- Carries a drone's folding arm on its hub and leads the arm's wires inside.
- Datum: the hub's centre at mid-height; x runs out along the arm, z up.
- Hub side: a flat face at x = 172, 83 wide and 62 high, with a 48 mm recess 3.5 deep and a 40 mm wire way on the x axis. M6 bolts come through it from inside at y ±34, z 0 and ±23, and reach 11 mm past the face.
- Arm side: the hinge's sleeve lies on a level axis at z = 96. Its bore is 60.2 mm, from x = 436 to a shoulder at 487. M5 screws enter from both sides at x = 449 and 473.
- Four 7 mm, two 4 mm and one 3 mm wire pass through.
- Lower propeller tips sweep at z = -34 from x = 369 outward.
- A level 30 mm leg tube crosses under the hub end at 45°, to the left on some arms and to the right on others. Its axis passes below x = 205 at z = -54, so its top is at z = -39.
- Peak thrust is 900 N upward at x = 1,080.
- 400 a year, outdoors.

The root must rise 96 mm, stay hollow and take 900 × 0.908 = 817 N m at its flange. A cutter can't follow that curved passage, so it is a sand casting with a core, in A356 brought to T6. At 400 a year a pattern pays and a steel die doesn't.

The neck is nearly square, 56 mm wide with 4 mm walls, which puts metal far from the bending axis. It turns round toward a machined 60 mm spigot that leaves 0.1 mm of glue all round. The mould parts along the upright middle plane, with 1.5 to 2° of draft.

Thrust pulls hardest on the lowest two bolts, about 5.6 kN each if the flange pivots on the hub face's top edge. A rib stands behind them, holds their blind threads and runs out in the neck's sides. A gusset joins neck and 12 mm flange all round. The flange's lower edge passes 1.5 mm over the leg tube, so the casting may grow no more than 1 mm there. The seat, pilot, spigot and threads are machined after heat treatment, and the skin is powder-coated.

CAD program (build123d, mm):

```python
"""Arm root. The origin lies on the sleeve's axis, 96 above the hub's mid-height; x runs outward from the hub's centre, y is up."""

import functools
import math
from bisect import bisect
from itertools import accumulate
from build123d import *

ARM_Z = 864
FOLD_R = 511
PITCH = {3: 0.5, 4: 0.7, 5: 0.8, 6: 1, 8: 1.25}
HUB_Z = 768
HUB_IN = 151  # centre to the inside of a wall
ROOT_R = 172  # centre to the seat of an arm root
BLOCK_HALF = HUB_IN * math.sqrt(2) - ROOT_R
ROOT_ROWS = [(178, -125, -67, 28, 6), (205, -125, -66, 28, 6), (250, -116, -53, 28, 6), (315, -89, -24, 28, 6),
             (375, -55, 9, 29, 5), (412, -37, 27, 30, 3), (436, -32, 32, 32, 2)]
ROOT_WALL, CORE_CHAMFER = 4, 2
FLANGE_T, FLANGE_H, FLANGE_DRAFT, GUSSET = 12, 76, 1.5, 4
ROOT_BOLT_PITCH = 23
ROOT_BOLTS = [(side * 34, k * ROOT_BOLT_PITCH) for side in (-1, 1) for k in (-1, 0, 1)]  # M6
ROOT_RIB_ROWS, ROOT_RIB_R, ROOT_THREAD = [(10, 41, 22, 0), (14, 41, 14, 0), (36, 30, 14, 1), (66, 24, 14, 8)], 5, 13
ROOT_PILOT_D = 47.94
ROOT_PILOT_L = 2.5
ROOT_BORE = 40
SPIGOT_BORE = 48
TUBE_D = 60
SEAT_X = 24  # the hinge's joint face, at FOLD_R, to the shoulder in its sleeve
FORK_SCREWS = (-62, -38)
ON = (Align.CENTER, Align.CENTER, Align.MIN)
UNDER = (Align.CENTER, Align.CENTER, Align.MAX)


def facing(at, way):
    """The place at a point with its z along way."""
    return Location(Plane(at, z_dir=way))


def bore(d, depth):
    """A hole down from each current place."""
    Cylinder(d / 2, depth, align=UNDER, mode=Mode.SUBTRACT)


def drill_depth(m, thread):
    return thread + 3 * PITCH[m]


def tap_blind(m, thread):
    """A blind thread down from each current place, with the tap drill's run-out."""
    bore(m, thread)
    bore(m - PITCH[m], drill_depth(m, thread))


def cross_holes(d, way, *points):
    """Holes right through a tube or sleeve, square to its axis."""
    with Locations(*[facing(p, way) for p in points]):
        Cylinder(d / 2, 90, mode=Mode.SUBTRACT)


def section(x, y0, y1, half, n, slope):
    """The outline across X at x, y0 to y1 high and 2 x half wide. n: 2 an ellipse, 6 nearly square. Both halves lean in from the parting by slope."""
    y, high, edges = (y0 + y1) / 2, (y1 - y0) / 2, []
    for wide in (half, -half):
        lean = slope * half
        turns = [k * math.pi / 400 for k in range(401)]
        rise = [abs(math.sin(t)) ** (2 / n) if 0 < k < 400 else 0 for k, t in enumerate(turns)]
        fine = [Vector(x, y + (high - lean * r) * math.copysign(abs(math.cos(t)) ** (2 / n), math.cos(t)), wide * r) for t, r in zip(turns, rise)]
        run = [0, *accumulate((b - a).length for a, b in zip(fine, fine[1:]))]
        spots = [(bisect(run, s := run[-1] * k / 12) - 1, s) for k in range(1, 12)]
        points = [fine[0], *(fine[i] + (fine[i + 1] - fine[i]) * ((s - run[i]) / (run[i + 1] - run[i])) for i, s in spots), fine[-1]]
        ways = [Vector(0, -lean, way * wide).normalized() * (run[-1] / 12) for way in (1, -1)]
        edges.append(Edge.make_spline(points, ways, parameters=list(range(13)), scale=False))
    return Wire(edges)


def even(rows, count=18, end_level=True):
    """Rows at even steps, on curves that pass through the given ones, never overshoot them and start level."""
    steps = [b[0] - a[0] for a, b in zip(rows, rows[1:])]
    rates = [[(v - u) / h for u, v in zip(a, b)] for a, b, h in zip(rows, rows[1:], steps)]
    level = [1] + [0] * (len(rows[0]) - 1)
    slopes = [level, *([2 * p * q / (p + q) if p * q > 0 else 0 for p, q in zip(a, b)] for a, b in zip(rates, rates[1:])), level if end_level else [1, *[1.5 * r for r in rates[-1][1:]]]]
    out = []
    for i in range(count):
        s, k = i * sum(steps) / (count - 1), 0
        while k < len(steps) - 1 and s > steps[k]:
            s, k = s - steps[k], k + 1
        t, h = s / steps[k], steps[k]
        out.append([(1 + 2 * t) * (1 - t) ** 2 * a + t * (1 - t) ** 2 * h * p + t * t * (3 - 2 * t) * b + t * t * (t - 1) * h * q
                    for a, b, p, q in zip(rows[k], rows[k + 1], slopes[k], slopes[k + 1])])
    return out


def slope_at(rows, k, column):
    a, b = rows[max(k - 1, 0)], rows[min(k + 1, len(rows) - 1)]
    return (b[column] - a[column]) / (b[0] - a[0])


@functools.cache
def root_neck(wall=0):
    """The swan-neck's skin, or with a wall the room inside it. x runs outward from the hub's centre, y is up."""
    rows = ROOT_ROWS if not wall else [(ROOT_R + FLANGE_T, *ROOT_ROWS[0][1:]), *ROOT_ROWS[1:-1], (ROOT_ROWS[-1][0] - 6, *ROOT_ROWS[-1][1:])]
    rows = even(rows)
    thick = lambda k, column: wall * math.hypot(1, slope_at(rows, k, column))

    def outline(k, shift=0, inset=0):
        x, y0, y1, half, n = rows[k]
        return section(x + shift, y0 + thick(k, 1) + inset, y1 - thick(k, 2) - inset, half - wall - inset, n, math.tan(math.radians(2)))
    if wall:  # the core's ends are bevelled
        blends = [[outline(k), outline(k, way * CORE_CHAMFER, CORE_CHAMFER)] for k, way in ((0, -1), (len(rows) - 1, 1))]
    else:  # a gusset all round, into the flange
        blends = [[outline(0, FLANGE_T / 2 - 2, -GUSSET), outline(0, FLANGE_T / 2 + GUSSET - 1, 1)]]
    return Solid.make_loft([outline(k) for k in range(len(rows))]).fuse(*map(Solid.make_loft, blends))


ROOT_FACE = Plane((ROOT_R, HUB_Z - ARM_Z, 0), x_dir=(0, 0, 1), z_dir=(-1, 0, 0))
SPIGOT_END = Plane.YZ.offset(FOLD_R - SEAT_X)
SPIGOT_L = FOLD_R - SEAT_X - ROOT_ROWS[-1][0]


def rib_section(half, high, rise):
    """Across the neck, with draft from the parting."""
    with BuildSketch() as outline:
        with Locations((0, rise - ROOT_BOLT_PITCH)):
            Trapezoid(high, half, 90 - FLANGE_DRAFT, rotation=-90, align=(Align.CENTER, Align.MIN))
        fillet(outline.vertices().group_by(Axis.X)[-1], ROOT_RIB_R)
        mirror(about=Plane.YZ)
    return outline.sketch


def root_rib():
    """A wedge that leads the pull of the lowest bolts past the gusset and runs out in the neck's sides."""
    with BuildPart() as rib:
        for x, *sizes in ROOT_RIB_ROWS:
            with BuildSketch(ROOT_FACE.offset(-x)):
                add(rib_section(*sizes))
        loft(ruled=True)
    return rib.part


def root_flange(stock=0):
    """The flange and its rib, with draft from the parting; stock lies on its seat."""
    behind = stock + math.ceil(BLOCK_HALF * math.tan(math.radians(FLANGE_DRAFT)) * 10) / 10
    with BuildPart() as flange:
        with BuildSketch():
            with Locations((ROOT_R - behind, HUB_Z - ARM_Z)):
                Rectangle(FLANGE_T + behind, FLANGE_H, align=(Align.MIN, Align.CENTER))
        extrude(amount=BLOCK_HALF, both=True, taper=FLANGE_DRAFT)
        add(root_rib())
        if not stock:
            split(bisect_by=Plane.YZ.offset(ROOT_R))
    return flange.part


with BuildPart() as root:
    add(root_neck())
    add(root_flange())
    with Locations(ROOT_FACE):
        Cylinder(ROOT_PILOT_D / 2, ROOT_PILOT_L, align=ON)
    with Locations(SPIGOT_END):
        Cylinder(TUBE_D / 2, SPIGOT_L, align=UNDER)
    add(root_neck(ROOT_WALL), mode=Mode.SUBTRACT)
    with Locations(SPIGOT_END):
        bore(SPIGOT_BORE, SPIGOT_L + 6)
    with Locations(ROOT_FACE.offset(ROOT_PILOT_L)):
        bore(ROOT_BORE, ROOT_PILOT_L + FLANGE_T)
    with Locations(ROOT_FACE), Locations(*ROOT_BOLTS):
        tap_blind(6, ROOT_THREAD)
    cross_holes(5, (0, 0, 1), *[(FOLD_R + x, 0, 0) for x in FORK_SCREWS])

result = root.part
```
